Behind the water bath of a bench instrument lies a case with pump and heater. Please design its front wall, which keeps splashes out and carries two hose fittings.

Datum: the wall's front plane, the base plate's top and the instrument's middle.

- The base plate has M4 threads 12 behind the plane, at x = ±80 and ±235.
- The plate above has its underside at 208.
- The rear cover's sides lie against the wall at x = ±333.5. Its M3 screws come in from the sides, 11 behind the plane, at heights 96 and 196; nobody can reach a nut there.
- The hose fittings are M16, at x = ±298, height 19.
- An M4 earth stud sits at x = −140, height 141.
- The bath's flange ends 8 in front of the plane. Two posts, 20 across, stand with their centres 32 behind it, at x = ±318.

The loads are only hoses and handling. 150 a year.

A wide, lightly loaded wall with fixings on three sides suits one folded sheet. I take 1.5 mm steel DC01, laser cut and bent, because 150 a year don't pay for a press tool. Powder coating protects it from splashes.

All three flanges fold to the rear and are 20 deep, which stops 2 short of the posts. The foot takes the four M4 screws in 4.5 mm holes and ends at x = ±330. The side flanges lie at x = ±333.5, flat against the cover. Their 4.2 mm holes take pressed-in M3 nuts, so the cover is screwed on from outside.

The top edge stays plain and ends at 207.5, half a millimetre under the upper plate, so the wall never carries that plate. The corners stay open and need no welding. Beyond the foot, the wall's lower edge lies 3 above the base plate. A foot that ended at the hose fittings, at x = ±298, would leave a slot 35.5 long at each side, where splashes get in. So it runs on in front of the posts, which it clears by 2, and ends 0.5 short of the side bends. A dab of sealant on assembly closes the 3.5 left open at each lower corner.

The hose fittings pass through 16.5 mm holes, and the earth stud through one of 4.5. Round the stud's hole the rear face is masked 10 across before coating, so that the earth terminal lies on bare steel.

CAD program (CadQuery, mm):

```python
"""Case wall. Its front plane lies at y = 170, the base plate's top at z = 49 and the instrument's middle at x = 0; +y points to the rear."""

import math
import cadquery as cq

PLATE_T, BASE_Z, DECK_Z = 10, 39, 257
BASE_TOP = BASE_Z + PLATE_T
HALF_W = 335
PORT_D = 16
CASE_T = 1.5
CASE_R = 1.5
WALL_Y = 170
WALL_LIP = 20
WALL_FOOT_X = 330
CASE_X = HALF_W - CASE_T
CASE_SCREW_Y = 181
CASE_SCREW_Z = (145, 245)
WALL_SCREWS = [(x, 182) for x in (-235, -80, 80, 235)]
BULKHEAD_X = 298
BULKHEAD_Z = 68
WALL_EARTH = (-140, 190)
CLEAR = {1.6: 1.8, 2: 2.2, 3: 3.4, 4: 4.5, 5: 5.5, 6: 6.6, 8: 9}
CLINCH_HOLE = {3: 4.2, 4: 5.4}

CASE_SCREWS = [(CASE_SCREW_Y, z) for z in CASE_SCREW_Z]

back = CASE_T + CASE_R
low, high = BASE_TOP + back, DECK_Z - 0.5

# front and side lips
inside = (
    cq.Workplane("XY", origin=(0, WALL_Y + CASE_T, low))
    .box(2 * (CASE_X - CASE_T), WALL_LIP, high - low, centered=(True, False, False))
    .edges("|Z and <Y")
    .fillet(CASE_R)
)
wall = (
    cq.Workplane("XY", origin=(0, WALL_Y, low))
    .box(2 * CASE_X, WALL_LIP, high - low, centered=(True, False, False))
    .edges("|Z and <Y")
    .fillet(back)
    .cut(inside)
)

# the foot passes in front of the posts and ends just short of the side bends
bend_y = WALL_Y + back
outer, inner = back * math.sqrt(0.5), CASE_R * math.sqrt(0.5)
foot = (
    cq.Workplane("YZ")
    .moveTo(WALL_Y + WALL_LIP, BASE_TOP)
    .lineTo(bend_y, BASE_TOP)
    .threePointArc((bend_y - outer, low - outer), (WALL_Y, low))
    .lineTo(WALL_Y + CASE_T, low)
    .threePointArc((bend_y - inner, low - inner), (bend_y, BASE_TOP + CASE_T))
    .lineTo(WALL_Y + WALL_LIP, BASE_TOP + CASE_T)
    .close()
    .extrude(WALL_FOOT_X, both=True)
)
wall = wall.union(foot)

# holes
front_holes = (
    cq.Workplane("XZ", origin=(0, WALL_Y, 0))
    .pushPoints([(-BULKHEAD_X, BULKHEAD_Z), (BULKHEAD_X, BULKHEAD_Z)])
    .circle((PORT_D + 0.5) / 2)
    .extrude(-CASE_T)
)
earth_hole = (
    cq.Workplane("XZ", origin=(0, WALL_Y, 0))
    .center(*WALL_EARTH)
    .circle(CLEAR[4] / 2)
    .extrude(-CASE_T)
)
foot_holes = (
    cq.Workplane("XY", origin=(0, 0, BASE_TOP))
    .pushPoints(WALL_SCREWS)
    .circle(CLEAR[4] / 2)
    .extrude(CASE_T)
)
side_holes = (
    cq.Workplane("YZ")
    .pushPoints(CASE_SCREWS)
    .circle(CLINCH_HOLE[3] / 2)
    .extrude(CASE_X, both=True)
)
wall = wall.cut(front_holes).cut(earth_hole).cut(foot_holes).cut(side_holes)

result = wall
```
